- Seals the encoder of a 38 mm square motor to IP65, at about 100 °C.
- Datum: the housing's rear face, z rearward, shaft axis at (0, 0); cables leave at +Y.
- Inside: a 29.6 mm round board with its screws up to z = 14.2, on three 6 mm round feet reaching radius 15.8 at 15, 165 and 270 degrees from +X; a plug at y = 9 up to z = 17.9.
- Housing: 1.5 mm gasket, pressed to 1.1; the land reaches y = 21.5 over a 25 mm width.
- M2 screws at (-16, 8.5) and (16, -8.5), in 3.2 mm steel sleeves whose flanges seat at z = 21.6.
- Four 5.5 mm screw heads at (±15.9, ±15.9) stay reachable.
- Cable outlet: a 22.6 x 15 mm plate facing +Y, tilted 27 degrees forward, front edge at y = 22, z = 4.5. Two 2.2 mm tapping screws at x = ±8.7, 8.2 mm up the slope; a 13.1 x 12.1 mm seal between them. A 9 x 3 mm plug passes through. A 7.8 mm round cable ferrule, 2.5 mm long, then sits under the plate, 7 mm up the slope.
- Room: to z = 30. Make 50,000 a year.

The corner screws have to stay open while a round board fits inside, so the cover is cross-shaped: two wings beside a central block. Rounded inner corners give the board its room.

It is moulded in flame-retardant PBT with glass, with walls of about 1.6 mm and 1 degree of draft. The rim lies at z = 1.1. The steel sleeves stop the cover there, so they set the gasket's squeeze and the plastic carries only the gasket's force. The sleeves stand in bosses tied into the wings' corners. With two screws the rim bows a little between them, and the seal there needs testing.

On the cable side a gable gives the outlet plate its 27 degree seat. A well about 10.6 mm wide leads inside and lets the plug through. One slide from above forms both well and sloping face. The plate's screws get 1.8 mm pilot holes, 5 mm deep, outside the seal. They are drilled after moulding, because they lean 27 degrees from the slide's travel. The gable would be a thick lump, so it is cored out from behind. That doesn't reach the blocks beside the well, which stay about 6 mm thick, nearly four times the wall. They can sink or hold voids, so the first mouldings must be cut open there, and the sloping face checked for flatness under the seal.

CAD program (CadQuery, mm):

```python
"""Encoder cover.

The solid's z = 0 is its rim, 1.1 behind the housing's rear face.
REAR_Z, END_Z and the other stations count from the motor's mounting face, 98 in front of that rear face.
"""

from math import cos, hypot, radians, sin, tan
import cadquery as cq

SIDE = 38
HALF = SIDE / 2
REAR_Z = 98
END_Z = 122
DRAFT = 1
INNER_R = 0.5
MOULD_PLAY = 0.2
SLEEVE_D = 3.2
WALL = 1.6
LID_GAP = 1.1
WING_Y, WING_END_Z, BLOCK_W, RELIEF_R, RIM_Y = 11.5, 119.6, 23.4, 3.5, 22
GABLE_Z, GABLE_ANGLE, GABLE_L, EAVES_Y, CEILING_Y = 102.5, 27, 15, 24.6, 19.8
COVER_SCREWS, COVER_BOSS_D = ((-16, 8.5), (16, -8.5)), 5.6
OUTLET_SCREW = (8.7, 8.2)
WELL = (10.8, 9.8)
WELL_S = 7.5
PILOT_HOLE, GABLE_RECESS = (1.8, 5), (18.8, 21.6, 117)  # recess: width, floor, front wall
COVER_Z = REAR_Z + LID_GAP


def both_sides(points):
    return [*points, *[(-x, y) for x, y in reversed(points)]]


def plan_prism(points):
    """An outline in x and z, right across the part."""
    return cq.Workplane("XZ", origin=(0, SIDE, 0)).polyline(points).close().extrude(2 * SIDE)


def rounded_rectangle(width, height, radius):
    return cq.Sketch().rect(width, height).vertices().fillet(radius)


def round_corners(wire, radius, corners):
    """Rounds the wire's corners at the given points."""
    return wire.fillet2D(
        radius,
        [v for v in wire.Vertices() if any(hypot(v.X - x, v.Y - y) < 0.01 for x, y in corners)],
    )


def creases(solid):
    """The solid's sharp outside edges."""
    found, rims = [], [(face, face.Edges()) for face in solid.Faces()]
    for edge in solid.Edges():
        middle = edge.positionAt(0.5)
        normals = [
            face.normalAt(middle).normalized()
            for face, rim in rims
            if any(edge.isSame(other) for other in rim)
        ]
        if len(normals) == 2 and normals[0].dot(normals[1]) < 0.9:
            beside = middle + (normals[0] - normals[1]).normalized() * 0.05
            if not solid.isInside(beside):
                found.append(edge)
    return found


def rounded_room(room):
    """A cover's room, with the corners above its rim rounded."""
    edges = [edge for edge in creases(room.solids().val()) if edge.BoundingBox().zmax > 0]
    return room.newObject(edges).fillet(INNER_R)


def sleeve_hole(length):
    """Guides the sleeve at its top, and opens toward z = 0 for draft."""
    radius = (SLEEVE_D + MOULD_PLAY) / 2
    return cq.Workplane(obj=cq.Solid.makeCone(radius + length * tan(radians(0.55)), radius, length))


def cross_section(inset, top=RIM_Y):
    """The encoder cover across the axis: two wings, and a block above and below; the corners leave the tie screws free."""
    x0, x1, y0 = BLOCK_W / 2 - inset, HALF - inset, WING_Y - inset
    points = both_sides([(x0, inset - HALF), (x0, -y0), (x1, -y0), (x1, y0), (x0, y0), (x0, top - inset)])
    section = cq.Wire.makePolygon([cq.Vector(x, y, 0) for x, y in points], close=True)
    section = round_corners(section, RELIEF_R + inset, both_sides([(x0, -y0), (x0, y0)]))
    return round_corners(
        section, max(1.5 - inset, 0.6), both_sides([(x0, inset - HALF), (x1, -y0), (x1, y0)])
    )


COVER_L = END_Z - COVER_Z
GABLE = cq.Plane(
    (0, RIM_Y, GABLE_Z - COVER_Z),
    (-1, 0, 0),
    (0, cos(radians(GABLE_ANGLE)), -sin(radians(GABLE_ANGLE))),
)  # its Y runs up the slope
OUTLET_SCREWS = [(way * OUTLET_SCREW[0], OUTLET_SCREW[1]) for way in (-1, 1)]


def drafted_cross(inset, z0, z1, top):
    sections = [
        cross_section(inset + z * tan(radians(DRAFT)), top).moved(cq.Location((0, 0, z)))
        for z in (z0, z1)
    ]
    return cq.Workplane(obj=cq.Solid.makeLoft(sections, True))


def cover_skin():
    ridge = GABLE.toWorldCoords((0, GABLE_L))
    side = [
        (-SIDE, 0),
        (RIM_Y - 0.2, 0),
        (RIM_Y, GABLE.origin.z),
        (ridge.y, ridge.z),
        (EAVES_Y, COVER_L),
        (-SIDE, COVER_L),
    ]
    wing = WING_END_Z - COVER_Z
    plan = both_sides([(SIDE, -1), (SIDE, wing), (BLOCK_W / 2 + 1.6, wing), (BLOCK_W / 2 - 0.8, COVER_L + 0.8)])
    width, floor, front = GABLE_RECESS
    recess = (  # the gable is cored out from behind
        cq.Workplane("XY", origin=(0, floor + HALF / 2, COVER_L))
        .placeSketch(rounded_rectangle(width, HALF, 1.5))
        .extrude(front - END_Z, taper=2)
    )
    return (
        drafted_cross(0, 0, COVER_L, SIDE)
        .intersect(cq.Workplane("YZ", origin=(-SIDE, 0, 0)).polyline(side).close().extrude(2 * SIDE))
        .intersect(plan_prism(plan))
        .cut(recess)
    )


def cover_room():
    wing = WING_END_Z - COVER_Z - WALL - 0.2
    plan = both_sides([(SIDE, -2), (SIDE, wing), (BLOCK_W / 2 + 0.8, wing), (BLOCK_W / 2 - 2.4, COVER_L - 1)])
    room = drafted_cross(WALL, -1, COVER_L - WALL - 0.2, CEILING_Y + WALL).intersect(plan_prism(plan))
    for x, y in COVER_SCREWS:  # bosses, tied into the wings' corners
        sections = []
        for z in (-2, COVER_L):
            reach = COVER_BOSS_D / 2 + z * tan(radians(0.6))
            place = cq.Location((x + (3 if x > 0 else -3), y + (3 if y > 0 else -3), z))
            sections.append(rounded_rectangle(6 + 2 * reach, 6 + 2 * reach, reach).moved(place))
        room = room.cut(cq.Workplane("XY").placeSketch(*sections).loft(ruled=True))
    return room


def outlet_well():
    """The way from the gable's sloping face down into the cover, between the bosses of the plate's screws."""
    front, rear = (GABLE.toWorldCoords((0, WELL_S + way * WELL[1] / 2)).z for way in (-1, 1))
    return (
        cq.Workplane(cq.Plane((0, CEILING_Y - 1, (front + rear) / 2), (-1, 0, 0), (0, 1, 0)))
        .placeSketch(rounded_rectangle(WELL[0] - 0.2, rear - front - 0.1, 1))
        .extrude(14, taper=-0.7)
    )


def moulded_encoder_cover():
    cover = cover_skin().cut(rounded_room(cover_room())).cut(outlet_well())
    for x, y in COVER_SCREWS:  # the sleeves in them set the gasket's squeeze
        cover = cover.cut(sleeve_hole(WING_END_Z - COVER_Z).translate((x, y, 0)))
    return cover


pilot_holes = (
    cq.Workplane(GABLE)
    .pushPoints(OUTLET_SCREWS)
    .circle(PILOT_HOLE[0] / 2)
    .extrude(-PILOT_HOLE[1])
)

result = moulded_encoder_cover().cut(pilot_holes)
```
